The rod links a prosthetic knee's air piston to its crank. Heights are on the rod's axis, from the damper's lower pivot, leg straight.

- Bottom: its end stands at 71 in the piston's 10 mm socket. A valve seat screws in from below, M6 x 0.75, up to 76.5.
- Inside: a needle with an M6 x 0.75 thread from 80 to 86, a 4.7 mm sealing part up to 95 and a 4.1 mm stem up to 122.3. It moves 0.75 down and 1.5 up. A 2 mm hex key must reach it from the top, with the knee assembled. Air leaves sideways at 78.
- Outside: a lined 10 mm bush and a rubber seal.
- Top: a lined bush, 8 mm outside and 6 long, on a 6 mm cross pin at 148.2, 6 mm ahead of the axis, in a 10.6 mm slot.

675 N acts along a line 6 mm ahead of the axis. Rain; 200 a year.

Bush and seal ask for a smooth shaft that won't rust. I turn it from 303 stainless, grind it to 9.98 mm and polish it.

The eye grows forward from the rod's domed top, with a 6 mm outer radius. Its bush seat begins 2 mm ahead of the axis, so a 2.6 mm key hole can run straight down from the top with 0.7 mm of metal between them.

From below, the bore steps up with the needle: M6 x 0.75 to 88 mm, 4.8 mm to 98 for its O-ring, and 4.5 mm to 123.5, where the drill's cone stops the opened needle. A 1.5 mm port at 78 lets the air out.

The offset bends the rod with 675 × 6 = 4.05 N m. At the threaded bore, with a modulus of 85 mm³, that makes 48 MPa, plus 14 MPa of direct load. I mill the eye's outline after turning.

The model, in FreeCAD:

```python
"""Piston rod."""

import math
import FreeCAD as App
import Part
from FreeCAD import Vector

KNEE_Z = 196
PIVOT_Y, PIVOT_Z = -1, 62
CRANK, CRANK_RISE = 31, 22  # knee axle to rod pin, and its angle above the rear horizontal with the knee straight
SET_BACK = 6  # the damper's axis lies behind both of its pins, which leaves the key a way down the rod
RUN = 0.02  # what a shaft is under its bush
PIN_D = 6
ROD_D = 10
EYE_R = 6
EYE_BUSH = (PIN_D, 8, 6)
ROD_END, ROD_THREAD_TOP, KEY_HOLE_D, PORT_D, PORT_Z = 71, 88, 2.6, 1.5, 78
ROD_CORE, ROD_BORE, ROD_DRILL = (5.3, 89.5), (4.8, 98), (4.5, 123.5)  # diameter and top of the thread's core, the seal's bore and the stem's room
VALVE_M = 6
LEAD = 0.5


def polar(r, degrees):
    return r * math.cos(math.radians(degrees)), r * math.sin(math.radians(degrees))


def linkage(flexion):
    """Length from cylinder pivot to rod pin, and the damper's lean to the rear, at that flexion."""
    back, up = polar(CRANK, CRANK_RISE - flexion)
    back, up = back + PIVOT_Y, up + KNEE_Z - PIVOT_Z
    return math.hypot(back, up), math.degrees(math.atan2(back, up))


EYE_Z = round(linkage(0)[0], 2)


def drill_point(d):
    return d / 2 / math.tan(math.radians(59))


def bore(d, top):
    return Part.makeCylinder(d / 2, top - ROD_END, Vector(0, 0, ROD_END))


def drilled_hole(d, top):
    return [bore(d, top), Part.makeCone(d / 2, 0, drill_point(d), Vector(0, 0, top))]


r, crown = (ROD_D - RUN) / 2, EYE_Z + EYE_R
dx, dz = polar(r, 45)
top = Vector(0, 0, crown)
right, left = Vector(r, 0, crown - r), Vector(-r, 0, crown - r)
right_arc = Part.Arc(right, Vector(dx, 0, crown - r + dz), top).toShape()
left_arc = Part.Arc(top, Vector(-dx, 0, crown - r + dz), left).toShape()

# Shank with a domed top, and the eye that runs forward from it
outline = Part.makePolygon([
    top,
    Vector(0, 0, ROD_END),
    Vector(r - LEAD, 0, ROD_END),
    Vector(r, 0, ROD_END + 2 * LEAD),
    right,
])
shank = Part.Face(Part.Wire(outline.Edges + [right_arc])).revolve(Vector(0, 0, 0), Vector(0, 0, 1), 360)

outline = Part.makePolygon([left, Vector(-r, 0, EYE_Z - EYE_R), Vector(r, 0, EYE_Z - EYE_R), right])
eye = Part.Face(Part.Wire(outline.Edges + [right_arc, left_arc])).extrude(Vector(0, SET_BACK + EYE_R + 1, 0))
rod = shank.fuse(eye).removeSplitter()

outline = Part.makePolygon([
    Vector(-ROD_D, SET_BACK, EYE_Z + EYE_R),
    Vector(-ROD_D, SET_BACK, EYE_Z + 2 * EYE_R),
    Vector(-ROD_D, SET_BACK + 2 * EYE_R, EYE_Z + 2 * EYE_R),
    Vector(-ROD_D, SET_BACK + 2 * EYE_R, EYE_Z - 2 * EYE_R),
    Vector(-ROD_D, SET_BACK, EYE_Z - 2 * EYE_R),
    Vector(-ROD_D, SET_BACK, EYE_Z - EYE_R),
])
nose = Part.Arc(
    Vector(-ROD_D, SET_BACK, EYE_Z - EYE_R),
    Vector(-ROD_D, SET_BACK + EYE_R, EYE_Z),
    Vector(-ROD_D, SET_BACK, EYE_Z + EYE_R),
).toShape()
rod = rod.cut(Part.Face(Part.Wire(outline.Edges + [nose])).extrude(Vector(2 * ROD_D, 0, 0)))
rod = rod.cut(Part.makeCylinder(EYE_BUSH[1] / 2, 2 * ROD_D, Vector(-ROD_D, SET_BACK, EYE_Z), Vector(1, 0, 0)))

# Valve chamber, its port, and the way for the key
holes = [bore(VALVE_M, ROD_THREAD_TOP)]
holes += drilled_hole(*ROD_CORE)
holes.append(bore(*ROD_BORE))
holes += drilled_hole(*ROD_DRILL)
holes.append(Part.makeCylinder(KEY_HOLE_D / 2, crown, Vector(0, 0, ROD_END)))
holes.append(Part.makeCylinder(PORT_D / 2, ROD_D, Vector(0, 0, PORT_Z), Vector(1, 0, 0)))
for hole in holes:
    rod = rod.cut(hole)

result = rod.removeSplitter()
Part.show(result)
```
